When a truck pushes a pallet into our magazine too far, two stops at the rear must halt it. This is one of them. Heights are from the floor, and depths from the pallet's correct rear line.

The contact face is 25 mm behind that line. The supporting arm, 80 mm wide and 60 mm high, ends 85 mm behind it, between heights of 222 and 282 mm. The pallet is 135 mm high. Another may hang above it with its underside at 210 mm, and should meet the same face. The arm's centre is 70 mm inside the edge of the pallet's corner block. Keep 20 mm off the uneven floor, and stay below 550 mm.

A sensor bracket 40 mm wide is welded to the outer side at 70 mm. The magazine's drive can press one stop with 2.4 kN. We build 80 a year.

The stop is a short upright of 80 x 60 x 3 mm S235 tube. Its 60 mm depth fills the space between contact face and arm, and its 80 mm width matches the arm and lies wholly on the corner block.

It runs from 30 to 330 mm above the floor. The lower end clears the slab, and the upper part overlaps the hanging pallet by 120 mm.

The worst push is at the bottom edge, 192 mm below the arm: 2,400 x 192 = 461 N m. On about 15 cm³ that is 31 MPa, well inside S235's yield. The flat side wall takes the sensor bracket without a further piece.

The tube is sawn to 300 mm. A 5 mm vent in the rear wall, 90 mm from the lower end, serves the welding of the end caps. It is powder coated after welding.

The model, in build123d:

```python
"""Back stop. Its front face, at y = -30, stops a pallet that is pushed in too far along the floor.

The origin is the tube's middle, 180 mm above the floor and 55 mm behind the pallet's correct rear line.
"""

from build123d import *

Y = Vector(0, 1, 0)
Z = Vector(0, 0, 1)
VENT_D = 5
VENT_FROM_END = 90
BAR_TUBE = (80, 60, 3)
BACK_STOP_Z = (30, 330)


def length(ends):
    return ends[1] - ends[0]


def box_section(section, plane):
    """Cold-formed hollow section, its corners twice the wall."""
    w, h, wall = section
    with BuildSketch(plane) as sketch:
        RectangleRounded(w, h, 2 * wall)
        RectangleRounded(w - 2 * wall, h - 2 * wall, wall, mode=Mode.SUBTRACT)
    return sketch.sketch


def bosses(points, way, d, depth, mode=Mode.ADD):
    with Locations(*[Plane(origin=point, z_dir=way).location for point in points]):
        Cylinder(d / 2, depth, align=(Align.CENTER, Align.CENTER, Align.MIN), mode=mode)


def holes(points, way, d, depth):
    bosses(points, way, d, depth, Mode.SUBTRACT)


def closed_tube(section, plane, long):
    """A length that is welded shut, with its vent underneath, or at the back of a post."""
    side = Y if plane == Plane.XY else -Z
    extrude(box_section(section, plane), long / 2, both=True)
    holes([side * (section[1] / 2) - plane.z_dir * (long / 2 - VENT_FROM_END)], -side, VENT_D, section[2])


section = BAR_TUBE
plane = Plane.XY
long = length(BACK_STOP_Z)

with BuildPart() as tube:
    closed_tube(section, plane, long)

result = tube.part
```
